Please draw the left foot of a motorcycle centre stand: 20,000 a year, and as many mirrored. The datum is the point where the leg's centre line meets the foot's upper face, which lies level when parked.

The leg is a 22 mm steel tube with a 17.4 mm bore, mitred to that face. Going up, it leans 20 degrees toward the middle of the motorcycle and 6 degrees rearward. It will be welded round its end, and its bore must drain through the foot.

The ground pushes up with 1,000 N and forward with 200 N. To release the stand, the rider rolls the motorcycle forward over the foot's front edge. We want 13 cm² on the ground, some of which is soft. The foot may reach 40 mm outward from the datum. Salt and stones are normal, and the finish is bright.

A pressed foot suits 40,000 pieces: one S355 blank, 2.5 mm thick, serves both hands and is bent either way.

The sole is 42 × 30 mm flat. At the leg's front line, 11 mm ahead of the datum, it curls up through 113 degrees at 5 mm inside radius. That gives a round edge to roll over. The curl ends in a tail, which narrows to 20 mm and leans on the front of the leg, so the leg props the sole.

The inner rear corner is scalloped, yet leaves about 3 mm of land for the leg's weld. The outer front corner is drawn in. A 4 mm hole, 3 mm ahead of the datum, drains the leg.

The flat is 10.8 cm², which misses the target on hard ground. With the curl, a foot that sinks in has 13.4 cm². To meet the target on hard ground too, the sole's outer edge must move out 9 mm, to 30 mm from the datum. That adds 2.4 cm² and makes the flat 13.2 cm².

The model, in CadQuery:

```python
"""Left foot. Origin on the inner face, under the middle of the leg."""

from math import cos, radians, sin
import cadquery as cq

PLATE = 2.5  # thickness of the foot
VENT_D = 4  # vents and drains, for welding gas and plating liquor
TUBE_D = 22
KNEE_DROP = 23.5
SOLE_TILT = 6  # the soles lie flat with the stand 11.5 degrees past upright, on the motorcycle's stop
SOLE_REAR, SOLE_HALF = 19, 21
SCALLOP_X, SCALLOP_Y, SCALLOP_SLANT, SCALLOP_R = 6.5, 6, 2.5, 12
CURL_AT, CURL_R, CURL_ANGLE = TUBE_D / 2, 5, 113
CURL_X, TOE_CLIP = 14, 6  # the outer edge draws in at the toe, then runs square through the curl
TAIL_SQUARE, TAIL_W = 8, 20  # the tail keeps its width past the bending die's shoulder, then narrows to the leg
DRAIN_Y = 3


def outline(corners):
    """A plate with rounded corners, its inner face on XY."""
    plate = cq.Workplane("XY").polyline([(x, y) for x, y, _ in corners]).close().extrude(-PLATE)
    for x, y, r in corners:
        if r:
            plate = plate.edges("|Z").edges(cq.selectors.NearestToPointSelector((x, y, -PLATE / 2))).fillet(r)
    return plate


# the curl's axis, measured rearward from the stand's pivot and square to the leg, whose centre line lies KNEE_DROP ahead of the pivot
CURL_AXIS_Z = -KNEE_DROP - CURL_AT * cos(radians(SOLE_TILT)) - CURL_R * sin(radians(SOLE_TILT))
TAIL_RISE = radians(CURL_ANGLE - 90 - SOLE_TILT)
TAIL_L = (-KNEE_DROP - TUBE_D / 2 - CURL_AXIS_Z + CURL_R * cos(TAIL_RISE)) / sin(TAIL_RISE)
SOLE = [(-SOLE_HALF, CURL_AT, 0), (-SOLE_HALF, -SCALLOP_Y, 4),
        (-SCALLOP_X - SCALLOP_SLANT, -SCALLOP_Y - SCALLOP_SLANT, SCALLOP_R), (-SCALLOP_X, -SOLE_REAR, 2),
        (SOLE_HALF, -SOLE_REAR, 3), (SOLE_HALF, CURL_AT - TOE_CLIP, 4), (CURL_X, CURL_AT, 0)]
TAIL = [(CURL_X, 0, 0), (CURL_X, TAIL_SQUARE, 3), (TAIL_W - SOLE_HALF, TAIL_L, 3), (-SOLE_HALF, TAIL_L, 2), (-SOLE_HALF, 0, 0)]

sole = outline(SOLE).faces(">Z").workplane(origin=(0, DRAIN_Y, 0)).hole(VENT_D)

curl = (
    cq.Workplane("XZ", origin=(0, CURL_AT, 0))
    .moveTo(-SOLE_HALF, -PLATE)
    .rect(SOLE_HALF + CURL_X, PLATE, centered=False)
    .revolve(CURL_ANGLE, (0, CURL_R), (1, CURL_R))
)

tail = (
    outline(TAIL)
    .translate((0, CURL_AT, 0))
    .rotate((0, CURL_AT, CURL_R), (1, CURL_AT, CURL_R), CURL_ANGLE)
)

foot = sole.union(curl).union(tail).mirror("YZ")

result = foot
```
